In a small outrunner motor, fourteen magnets of 0.36 g, each 4 mm wide and 7 mm long, are glued inside this ring, which closes their magnetic circuit and holds them at 27,000 rpm. Taking the ring's upper end as datum, an aluminium spigot 25.96 mm in diameter enters it by 4 mm under a 28 mm shoulder, the magnets' backs, on the same diameter, lie from 2 to 9 mm down, and a fixed plate 26 mm across lies 12 mm down. The rotor is balanced with putty and needs a place for it below the magnets; the motor flies outdoors in dry weather, and 80 rings are made a year.

The ring has to be magnetic, so aluminium is out. Free-cutting steel turns cleanly from tube, and blackening protects it in dry weather.

The bore is 26 mm, which leaves 0.04 mm on the diameter for glue. The outside is 28 mm, flush with the shoulder, so the wall is 1 mm.

Strength is no problem. At 27,000 rpm each magnet pulls outwards with about 35 N. Fourteen of them give 14 x 35 / 2π = 78 N of hoop tension, or 11 MPa over the 7 mm they cover. The ring's own spin adds about as much.

Magnetically the wall is thin: half of each 4 mm pole returns through 1 mm of steel, so it runs near saturation. I accept that to keep the spinning mass low; the torque must be tested.

The length is 10.5 mm. That leaves a 1.5 mm skirt below the magnets for the putty, and 1.5 mm of air above the fixed plate. The bore's edges are chamfered 0.3 mm.

CAD program (build123d, mm):

```python
"""Flux ring. Its upper end, from which the brief measures down, lies at z = 16."""

from build123d import *

BASE_CHAMFER = 0.3
BELL_D, FLUX_BORE, FLUX_Z, FLUX_TOP = 28, 26, 5.5, 16


def turned(profile):
    """A half section of (radius, z) points, to be revolved about z."""
    with BuildSketch(Plane.XZ) as section:
        Polygon(*profile, align=None)
    return section.sketch


c, outer, inner = BASE_CHAMFER, BELL_D / 2, FLUX_BORE / 2
with BuildPart() as ring:
    revolve(turned([(inner, FLUX_Z + c), (inner + c, FLUX_Z), (outer, FLUX_Z), (outer, FLUX_TOP), (inner + c, FLUX_TOP), (inner, FLUX_TOP - c)]), Axis.Z)

result = ring.part
```
